Background: in a small gripper, two short struts push the jaws closed from a central crosshead. One strut is designed here; 2,000 are needed a year.

Requirements:
- It turns on two parallel hardened pins, 4 mm in diameter and 12.55 mm apart.
- Both pins sit in forks 7.0 mm wide.
- Around each pin there is free room to a radius of 3.5 mm.
- It pushes with up to 1.76 kN along the line between the pins.
- It swings through about 51° on the crosshead's pin at every stroke, for 3 million cycles.
- It is greased at assembly, in a slot open to workshop dust.
- Play adds up in the jaws and must stay small.

Wear in the eyes matters more than strength. The link is made 6.9 mm thick, nearly filling the forks, to spread the load: 1,760 N over 4 × 6.6 mm, between the chamfers, is 67 MPa. For that pressure on hardened pins the eyes must be hard too. The link is milled from 16MnCr5 bar, case-hardened, and ground on both faces and in both eyes.

The eyes are ground to 4.03 mm, so each joint has only 0.03 mm of play. Their outside radius is 3.3 mm, 0.2 mm inside the free room, which leaves a ring of almost 1.3 mm round the pin.

Between the eyes a waist of 4 mm is enough. It carries the push with 64 MPa, and over so short a length it cannot buckle. Fillets of 3 mm lead into the eyes. The part is symmetrical, so it can be fitted either way round.

CAD program (CadQuery, mm):

```python
"""Toggle link."""

import math

import cadquery as cq

EDGE = 0.3
BURR = 0.15
FORK_W = 7
LINK_L, LINK_T, LINK_R, LINK_WAIST, LINK_FILLET, LINK_HOLE = 12.55, FORK_W - 0.1, 3.3, 4, 3, 4.03


def make_link_outline():
    # Centre of the fillet between waist and eye, relative to the eye
    reach = LINK_R + LINK_FILLET
    dy = LINK_WAIST / 2 + LINK_FILLET
    dx = math.sqrt(reach**2 - dy**2)

    # Ends of the fillet: on the waist and on the eye
    wx, wy = LINK_L / 2 - dx, LINK_WAIST / 2
    ex, ey = LINK_L / 2 - dx * LINK_R / reach, dy * LINK_R / reach
    tip = LINK_L / 2 + LINK_R

    return (
        cq.Workplane("XY")
        .moveTo(-wx, wy)
        .lineTo(wx, wy)
        .tangentArcPoint((ex, ey), relative=False)
        .threePointArc((tip, 0), (ex, -ey))
        .tangentArcPoint((wx, -wy), relative=False)
        .lineTo(-wx, -wy)
        .tangentArcPoint((-ex, -ey), relative=False)
        .threePointArc((-tip, 0), (-ex, ey))
        .tangentArcPoint((-wx, wy), relative=False)
        .close()
    )


link = make_link_outline().extrude(LINK_T / 2, both=True)
link = link.faces("|Z").edges().chamfer(EDGE)
link = (
    link.faces(">Z")
    .workplane(origin=(0, 0, 0))
    .rarray(LINK_L, 1, 2, 1)
    .hole(LINK_HOLE)
)
link = link.edges("%CIRCLE").edges(cq.selectors.RadiusNthSelector(0)).chamfer(BURR)

result = link
```
